This part closes the front of a machine cabinet 2,850 mm long, from 75 to 840 mm above the floor, and frames two pairs of flush doors. Behind it are a bottom member up to 115 mm, a top member from 760, a post 60 mm wide in the middle and posts 80 mm wide at the ends; each pair of doors is centred 687.5 mm from the middle, 1,303 mm wide over both leaves and 640 high, with 12 mm corners. Hinges take M5 screws into the posts at ±19.5 and ±1,355.5 mm, 217 and 247 mm above and below the doors' mid-height of 437.5; a side table bolts through with M8 at 952 and 1,232 mm left of the middle, 782 and 818 mm up, with a 24 mm air passage midway between. 120 are made yearly.

The frame behind carries the loads, so the front can be thin: 1.9 mm S235 sheet, laser-cut in one piece and stitch-welded to the frame. One piece puts both door openings in a single cut, so the gaps line up across the whole front without fitting.

Each opening is 1,309 × 645 mm. That leaves 3 mm at the hinged sides and 2.5 mm above and below. The corners have 15 mm radii, the door's 12 plus the gap.

Hinge holes are 6.6 mm for M5 screws, and the side table's are 11 mm for M8. The threads are in the frame, and the spare room takes up any shift of the sheet when it is welded. A 26 mm hole clears the air passage. There are no folds, as the frame supports every outer edge.

The part in FreeCAD (millimetres):

```python
"""Front skin."""

import FreeCAD as App
import Part
from FreeCAD import Vector

FORE = Vector(0, -1, 0)


def both(half, middle=0):
    return middle - half, middle + half


SHEET = 1.9
CLEAR = {3: 3.4, 4: 4.5, 5: 5.5, 6: 6.6, 8: 9, 10: 11}
BED_HALF = 1425
BED_BOTTOM = 75
BED_TOP = 840
TUBE = 80
SILL_H = 40
FLOOR_Z, OPENING_TOP = BED_BOTTOM + SILL_H, BED_TOP - TUBE
OPENING_Z = (OPENING_TOP + FLOOR_Z) / 2
TOP_TUBE_Z = BED_TOP - TUBE / 2
DOOR_W = 650
DOOR_GAP = 3
DOOR_R = 12
PAIR_X = both(687.5)
OPENING_HALF = DOOR_W + 1.5 * DOOR_GAP
HINGE_HOLE = 15
HINGE_Z = both(232)
HINGE_X = [pair + side * (DOOR_W + DOOR_GAP) for pair in PAIR_X for side in (-1, 1)]
SIDE_X = -1092
SIDE_BOLTS = [(x, z) for x in both(140) for z in (782, 818)]


def holes(points, way, d, depth):
    return [Part.makeCylinder(d / 2, depth, Vector(*p), way) for p in points]


def slab(xs, zs, thickness, radius=0):
    """A rectangle between limits in x and z, with round corners, extruded toward the operator."""
    box = Part.makeBox(xs[1] - xs[0], thickness, zs[1] - zs[0], Vector(xs[0], -thickness, zs[0]))
    if radius:
        corners = [e for e in box.Edges if e.BoundBox.YLength > thickness / 2]
        box = box.makeFillet(radius, corners)
    return box


HINGE_SCREW_Z = [z for hinge in HINGE_Z for z in both(HINGE_HOLE, hinge)]
FRAME_HINGE_X = [x + side * HINGE_HOLE for x, side in zip(HINGE_X, (-1, 1, -1, 1))]

skin = slab(both(BED_HALF), (BED_BOTTOM, BED_TOP), SHEET)
cuts = [slab(both(OPENING_HALF, pair), (FLOOR_Z, OPENING_TOP), SHEET, DOOR_R + DOOR_GAP) for pair in PAIR_X]
cuts += holes([(x, 0, OPENING_Z + z) for x in FRAME_HINGE_X for z in HINGE_SCREW_Z], FORE, CLEAR[6], SHEET)
cuts += holes([(SIDE_X + x, 0, z) for x, z in SIDE_BOLTS], FORE, CLEAR[10], SHEET)
cuts += holes([(SIDE_X, 0, TOP_TUBE_Z)], FORE, 26, SHEET)

result = skin.cut(cuts)
Part.show(result)
```
